A shaft carries 8.6 kW at 3,000 rpm across a mower, from the engine's belt to the rotor's belt. Peak torque is 29 N m.

Datum is the inner pulley's outboard face. That pulley lies inboard of it, and the other starts 409.5 mm outboard. Both are 44 mm wide, with a 25 mm bore and a keyway for an 8 × 7 × 28 key with round ends. Each is held by a washer and an M10 bolt in the shaft's end.

Two flange bearings of 30 mm bore, locked by set screws, sit at 19.5 to 57.5 and at 364.5 to 402.5 mm. They are fitted first, and the shaft is then slid through both from outboard. Allow 1 kN of belt pull at each pulley's middle. Dust and damp, behind covers. One per machine, 200 a year.

The bearings are in place first, so the shaft has one plain 30 mm diameter between the pulleys and slides through both. The ends step down to 25 mm, and the shoulders locate the pulleys 409.5 mm apart.

Bending is worst at the inner bearing, whose middle is about 61 mm from the pulley's: 1,000 × 61 / 2,651 = 23 MPa. In the 25 mm ends, 29 N m twists with 9 MPa. The sizes thus come from the bearings and pulleys. On the key, 2.3 kN over 3 × 20 mm of straight flank gives 39 MPa.

Each end is 42 mm long in a 44 mm pulley, so the washer presses on the pulley and not on the shaft. M10 holes 26 mm deep take the bolts.

It is turned from C45 bar, with both key seats milled on the same side. The shaft is then blackened.

The part in OpenSCAD (millimetres):

```openscad
// Countershaft.

$fn = 96;

SHAFT_D = 25;
KEY_W = 8;
KEY_H = 7;
KEY_L = 28;
KEY_SEAT = 8.5;
SLIP = 0.03;  // off a shaft that slides into its hub
SHAFT_END = 42;
END_THREAD = 26;
INNER_PULLEY_Y = -182.5;
OUTER_PULLEY_Y = -592;
COUNTER_D = 30;

length = INNER_PULLEY_Y - OUTER_PULLEY_Y;
r = COUNTER_D / 2 - SLIP / 2;

// The seat of a key in a shaft along z, on its +x side.
module key_seat(z, length = KEY_L) {
    translate([KEY_SEAT, 0, z])
        rotate([0, 90, 0])
            linear_extrude(KEY_H)
                key_outline(length);
}

module key_outline(length, r = KEY_W / 2) {
    hull()
        for (x = [-1, 1])
            translate([x * (length / 2 - r), 0])
                circle(r);
}

// The corners of a shaft's end for a pulley, from its shoulder at z outward.
function pulley_seat(z, way) =
    let (r = SHAFT_D / 2 - SLIP / 2, end = z + way * SHAFT_END)
    [
        [r, z],
        [r, end - way],
        [r - 1, end],
        [5, end],
        [5, end - way * END_THREAD],
        [0, end - way * END_THREAD]
    ];

function reversed(points) = [for (i = [len(points) - 1 : -1 : 0]) points[i]];

difference() {
    rotate_extrude()
        polygon(concat(
            reversed(pulley_seat(0, -1)),
            [[r - 0.5, 0], [r, 0.5], [r, length - 0.5], [r - 0.5, length]],
            pulley_seat(length, 1)
        ));
    key_seat(-SHAFT_END / 2);
    key_seat(length + SHAFT_END / 2);
}
```
